The front half of our robot's base is covered by an upright formed ABS band, 3 mm thick on average. Its wall strays by 0.5 mm either way, all of it on the inside. Its lower edge is free, and shoes, trolleys and door frames will hit it. Please design something that backs this edge from inside.

In plan, the band's outer face is a rounded square, 247 mm from the centre to the middle of each side. The sides are arcs of 700 mm radius and the corners arcs of 150 mm. The front half ends 0.3 mm ahead of the centre line, and the rear half begins 0.3 mm behind it.

Leads run upright 25 mm inside the outer face, so stay clear of them. Fixed metal ears begin 17 mm above the band's lower edge at both sides. The wheels can press the robot against an obstacle with about 150 N, at any point of the band. Indoor use, 200 a year.

A 3 mm wall bends easily inward, so the material should lie flat, reaching in from the wall. I use a half ring of 5 mm ABS that follows the band's inside and is bonded to it. The same plastic bonds well and moves with the band as it warms.

The ring is 17.35 mm wide and ends 21 mm inside the outer face, 4 mm short of the leads. In its 5 mm of height it has 5 × 17.35³ / 12 = 2,180 mm⁴ against an inward blow. The wall alone has 11 mm⁴ there. So a 150 N push spreads along the band instead of denting one spot.

Its outer edge is the band's own outline, set in by 3.65 mm: the thickest wall, 3.5 mm, and 0.15 mm for adhesive. Set in by 3.15 mm, to suit the mean wall only, the ring would be 0.35 mm too large where the wall is thickest. The adhesive fills 0.15 to 1.15 mm, as the wall strays. Both ends stop 2 mm from the centre line, so that they never touch the rear half. A flat part with a curved outline is simply routed from sheet, with no mould. It must not be laser-cut: ABS this thick melts and chars, and its fumes are poisonous.

The part in CadQuery (millimetres):

```python
"""Band stiffener. Backs the front band's lower edge against knocks.

Drawn from its underside, which lies 1.4 mm above the band's lower edge; the front is -y.
"""

import math
import cadquery as cq

BASE_HALF = 247  # the depth equals the width
SIDE_R = 700
CORNER_R = 150
WALL = 3  # ABS; of a formed shell it is the mean, and the spread goes to the inside
WALL_SPREAD = 0.5  # either way
BOND = 0.15  # least glue line; gap-filling methacrylate
RIB_T = 5
STIFFENER_W = 18


def sin(degrees):
    return math.sin(math.radians(degrees))


def cos(degrees):
    return math.cos(math.radians(degrees))


SIDE_CENTRE = SIDE_R - BASE_HALF
CORNER_CENTRE = (math.sqrt(2 * (SIDE_R - CORNER_R) ** 2 - SIDE_CENTRE**2) - SIDE_CENTRE) / 2
SIDE_SPAN = math.degrees(math.asin(CORNER_CENTRE / (SIDE_R - CORNER_R)))


def on_plan(angle, inset=0.0):
    """The point of the base's outline whose normal lies at this angle from straight ahead."""
    side = 90 * round(angle / 90)
    if abs(angle - side) <= SIDE_SPAN:
        x, y, r = -SIDE_CENTRE * sin(side), SIDE_CENTRE * cos(side), SIDE_R
    else:
        x, y, r = math.copysign(CORNER_CENTRE, sin(angle)), -math.copysign(CORNER_CENTRE, cos(angle)), CORNER_R
    return x + (r - inset) * sin(angle), y - (r - inset) * cos(angle)


def plan(inset=0.0):
    outline = cq.Workplane("XY").moveTo(*on_plan(-SIDE_SPAN, inset))
    for side in range(0, 360, 90):
        outline = outline.threePointArc(on_plan(side, inset), on_plan(side + SIDE_SPAN, inset))
        outline = outline.threePointArc(on_plan(side + 45, inset), on_plan(side + 90 - SIDE_SPAN, inset))
    return outline.close()


rear = cq.Workplane("XY", origin=(0, -2, 0)).box(2 * BASE_HALF, BASE_HALF + 2, RIB_T, centered=(True, False, False))

stiffener = (
    plan(WALL + WALL_SPREAD + BOND)  # fits the thickest wall
    .extrude(RIB_T)
    .cut(plan(WALL + STIFFENER_W).extrude(RIB_T))
    .cut(rear)
)

result = stiffener
```
